One small gear does two jobs on the travelling unit of a massage chair, so we need 8,000 a year. Two of them climb nylon racks; two more swing the massage arms through toothed steel sectors.

- Teeth: module 2, 20° pressure angle, 18 teeth, to match both mates. The racks are 8 mm wide, the sectors 4.76 mm.
- Shaft: 9.525 mm (3/8 in) drawn hexagon bar.
- Room along the shaft: 11 mm at the racks.
- Load: the arm drive peaks at 21.6 N·m, shared by two gears, so 600 N at each pitch line. It reverses often.

It runs indoors with a little grease, near cloth and dust.

At 8,000 a year a pressing tool pays, and this shape suits it: straight teeth, flat faces and a straight bore, all formed in one stroke. Hobbing would need a blank, a cutting cycle and a broached hexagon for each gear. So it is sintered steel, hardened because the sectors are steel.

The width is 9 mm. That meets nearly the whole 8 mm rack and stays within the 11 mm of room; the sector's 4.76 mm falls inside it too.

On the sector only 4.76 mm of tooth touches. Counting that width alone, with a form factor of 0.31, the root sees 600/(4.76 × 2 × 0.31) = 203 MPa. The rest of the tooth helps, but fatigue life still has to be tested.

The bore is a hexagon 9.675 mm across flats, 0.15 over the bar, so it slides on and drives without a key; retaining compound fixes it along the shaft. From its corners to the tooth roots 9.8 mm of metal remains, so no hub is needed.

The part in build123d (millimetres):

```python
"""Pinion."""

import math
from build123d import *

sin, cos, tan = (lambda a, f=f: f(math.radians(a)) for f in (math.sin, math.cos, math.tan))


def polar(at, r, angle):
    return at[0] + r * cos(angle), at[1] + r * sin(angle)


MODULE = 2
HEX = 9.525
PINION_TEETH = 18
PINION_WIDE = 9
HEX_PLAY = 0.15  # across the flats, for bar as it is drawn
CUT = Mode.SUBTRACT


def hexagon(across):
    return Face(Wire.make_polygon([polar((0, 0), across / 2 / cos(30), 60 * k) for k in range(6)]))


def gear_face(teeth, first, count=None, backlash=0.28):
    """Involute teeth of 20 degrees with round roots, the first at this angle; with a count, a sector."""
    pitch, step = MODULE * teeth / 2, 360 / teeth
    base, tip, root = pitch * cos(20), pitch + MODULE, pitch - 1.3 * MODULE
    unwound = lambda r: math.degrees(math.tan(a := math.acos(min(base / r, 1))) - a)
    half = lambda r: step / 4 - math.degrees(backlash / 4 / pitch) + unwound(pitch) - unwound(r)
    flank = lambda k, way: [polar((0, 0), r, first + k * step + way * half(r)) for r in (max(base, root + 0.7), pitch, tip)]
    edges = []
    for k in range(count or teeth):
        edges += [Edge.make_three_point_arc(*flank(k, -1)), Edge.make_line(flank(k, -1)[2], flank(k, 1)[2]), Edge.make_three_point_arc(*flank(k, 1)[::-1])]
        if k + 1 == count:
            edges += [Edge.make_line(flank(k, 1)[0], (0, 0)), Edge.make_line((0, 0), flank(0, -1)[0])]
        else:
            edges.append(Edge.make_three_point_arc(flank(k, 1)[0], polar((0, 0), root, first + (k + 0.5) * step), flank(k + 1, -1)[0]))
    return Face(Wire(edges))


with BuildPart() as pinion:
    with BuildSketch():
        add(gear_face(PINION_TEETH, 0))
        add(hexagon(HEX + HEX_PLAY), mode=CUT)
    extrude(amount=PINION_WIDE)

result = pinion.part
```
